Operators set a gas flow controller through this part, the outer skin of its key panel, and wipe it with a damp cloth, so no water may get through to the switches, display and lamps below. It is stuck down with 0.15 mm tape on a lid whose flat top measures 87.2 x 33 mm; from the middle of that top, six switch buttons of 3.5 mm diameter stand 9 mm forward at 10.5 mm pitch, in a slot 64 x 8.5 mm, with their tops 0.5 mm above the lid, and a 30 x 11 mm red display and eight lamps around it must be readable behind them. Each button travels 0.25 mm at 1.6 N and springs back by itself; the panel works at -10 to 60 °C, and 3,000 are made a year.

Any hole or seam would let the cloth's water in, so the panel is one unbroken film. It is clear polycarbonate, 0.254 mm thick, and display and lamps shine through without windows.

A flat film would not work over these buttons. They stand 0.5 - 0.15 = 0.35 mm above its underside, more than their 0.25 mm travel, so all six keys could be held down. Each key is therefore embossed 0.4 mm high, which leaves 0.05 mm of play over the button.

The embosses are 9.5 x 5.5 mm with round ends and sloping sides. They are larger than the 3.5 mm buttons, which gives the film length to flex, and leave 1 mm between keys. The film still stiffens each key, to an estimated 4 N, which is to be tested.

The keys are formed hot, then the outline is trimmed to 86 x 33 mm, 0.6 mm short of the lid at each end, with 1 mm corners.

CAD program (CadQuery, mm):

```python
"""Overlay. One unbroken film, which seals the panel."""

import cadquery as cq

OVERLAY_L, OVERLAY_W, OVERLAY_R, OVERLAY_T = 86, 33, 1, 0.254
KEY_Y = -9
KEYS = [(10.5 * (i - 2.5), KEY_Y) for i in range(6)]
KEY_L, KEY_W, KEY_H = 9.5, 5.5, 0.4  # the buttons reach up into the emboss, with 0.05 of play


def key_pillows():
    return cq.Workplane("XY").pushPoints(KEYS).slot2D(KEY_L, KEY_W).extrude(KEY_H, taper=30)


overlay = (
    cq.Workplane("XY")
    .box(OVERLAY_L, OVERLAY_W, OVERLAY_T, centered=(True, True, False))
    .edges("|Z")
    .fillet(OVERLAY_R)
    .union(key_pillows().translate((0, 0, OVERLAY_T)))
    .cut(key_pillows())
)

result = overlay
```
